Sixteen cables and hoses run as one round bundle up the hollow axis of a robot, which turns half a revolution each way, and beyond both ends of a straight run of about 600 mm a split ring clamp, 71 mm in bore and 20 wide, must hold them by this part. The bundle has three power cables of 20 mm, a tube of 15, two cables of 11, five air hoses of 10, four encoder cables of 8 and one lead of 5, all of which must keep their places without being crushed or slipping as they twist. Plugs are fitted to the cables only after they are laid; the part sits among dust and some grease at up to 45 °C, and 600 are needed yearly.

Each cable needs a place of its own, or the clamp would squeeze the thick ones and let the thin ones slide. The insert is a rubber disc with sixteen holes, 20 mm thick like the clamp. At 72 mm it is 1 mm larger than the clamp's bore, and every hole is 0.5 mm smaller than its cable, so closing the clamp grips them all.

Twisting stretches a cable more the farther out it lies. One 20 mm power cable therefore runs on the axis and the other two at 23 mm. No cable's centre lies beyond 29 mm, where half a turn over 600 mm asks for √(600² + 91²) − 600 = 7 mm of extra length. At least 2.2 mm of rubber stays between neighbouring holes and at the rim.

The disc has no slits, since the cables are threaded through before they get their plugs. It is made of nitrile rubber (NBR), which takes both mineral grease and 45 °C. EPDM would take the warmth but swell and soften in the grease, and the lower disc sits inside the robot's base, where nobody can wipe it.

The part in build123d (millimetres):

```python
"""Motor bundle insert. At both ends of the swivel's bundle: it grips the main motors' cables, and the wrist's beside them."""

import math
from collections import namedtuple
from build123d import *

Clamp = namedtuple("Clamp", "name insert bore stem thread")
SWIVEL_CLAMP = Clamp("Swivel harness clamp", "Motor bundle insert", 71, 60, 15)
INSERT_SQUEEZE, INSERT_THICK, CABLE_GRIP = 1, 20, 0.5  # each clamp closes on a rubber insert, which is so much larger, and whose holes are so much smaller than their cables
Lane = namedtuple("Lane", "d r angle side flat", defaults=(0,))  # a cable's place in its bundle, from below round to the left; its y where the bundle is flat
POWER_LANES, SIGNAL_LANES, FAN_LANE = [Lane(20, 13, a, -1) for a in (300, 60, 180)], [Lane(8, 19, a, -1) for a in (240, 0, 120)], Lane(5, 22, 338, -1)  # S, L, U
MOTOR_LANES = [*POWER_LANES, *SIGNAL_LANES, FAN_LANE]
BUNDLE = [(10, 14), (10, 25), (10, 47), (10, 36), (10, -14), (11, -26), (8, -49), (11, -38)]  # round the fieldbus tube: five hoses, user, encoder, power
WRIST_LANES = [Lane(d, 18.5, 45 * k, 1, flat) for k, (d, flat) in enumerate(BUNDLE)] + [Lane(15, 0, 0, 1)]
SWIVEL_PLACES = [(23, 270), (0, 0), (23, 204), (29, 237), (17, 318), (29, 168), (29, 310)]
SWIVEL_PLACES += [(28, 10), (28, 36), (29, 94), (17, 111), (29, 135), (18, 154), (17, 19), (26, 343), (20, 65)]
SWIVEL_LANES = {lane: lane._replace(r=r, angle=angle) for lane, (r, angle) in zip(MOTOR_LANES + WRIST_LANES, SWIVEL_PLACES)}


def polar(r, degrees):
    return r * math.cos(math.radians(degrees)), r * math.sin(math.radians(degrees))


def outline(points, place, eased=False):
    """A closed wire of lines and corner radii; place turns (u, v) into a point. Eased corners are cubic, for lofts."""
    spots, bends = [Vector(*p[:2]) for p in points], []
    for k, here in enumerate(spots):
        a, b = (spots[k - 1] - here).normalized(), (spots[(k + 1) % len(spots)] - here).normalized()
        r, half = points[k][2] if len(points[k]) > 2 else 0, math.radians(a.get_angle(b)) / 2
        reach = r / math.tan(half) if r else 0
        middle = here + (a + b).normalized() * (r / math.sin(half) - r) if r else None
        bends.append([q and place(q.X, q.Y) for q in (here + a * reach, middle, here + b * reach)])
    edges = []
    for (start, middle, end), following in zip(bends, bends[1:] + bends[:1]):
        if middle and eased:
            rise, lead = (middle - (start + end) / 2) * 4 / 3, (end - start) * 0.24
            edges.append(Edge.make_bezier(start, start + lead + rise, end - lead + rise, end))
        elif middle:
            edges.append(Edge.make_three_point_arc(start, middle, end))
        edges += [Edge.make_line(end, following[0])] if (end - following[0]).length > 1e-6 else []
    return Wire(edges)


def plate(shape, thick, holes, windows=()):
    """A flat piece: its outline or diameter, round holes (x, y, d) and windows."""
    with BuildPart() as sheet:
        with BuildSketch():
            if isinstance(shape, list):
                add(Face(outline(shape, Vector)))
            else:
                Circle(shape / 2)
            for x, y, d in holes:
                with Locations((x, y)):
                    Circle(d / 2, mode=Mode.SUBTRACT)
            for way in windows:
                add(Face(outline(way, Vector)), mode=Mode.SUBTRACT)
        extrude(amount=thick)
    return sheet.part


def insert_flat(clamp, lanes):
    """It goes onto the cables before their contacts do."""
    return clamp.bore + INSERT_SQUEEZE, INSERT_THICK, [(*polar(lane.r, lane.angle), lane.d - CABLE_GRIP) for lane in lanes]


result = plate(*insert_flat(SWIVEL_CLAMP, SWIVEL_LANES.values()))  # of nitrile rubber (NBR), which takes the grease
```
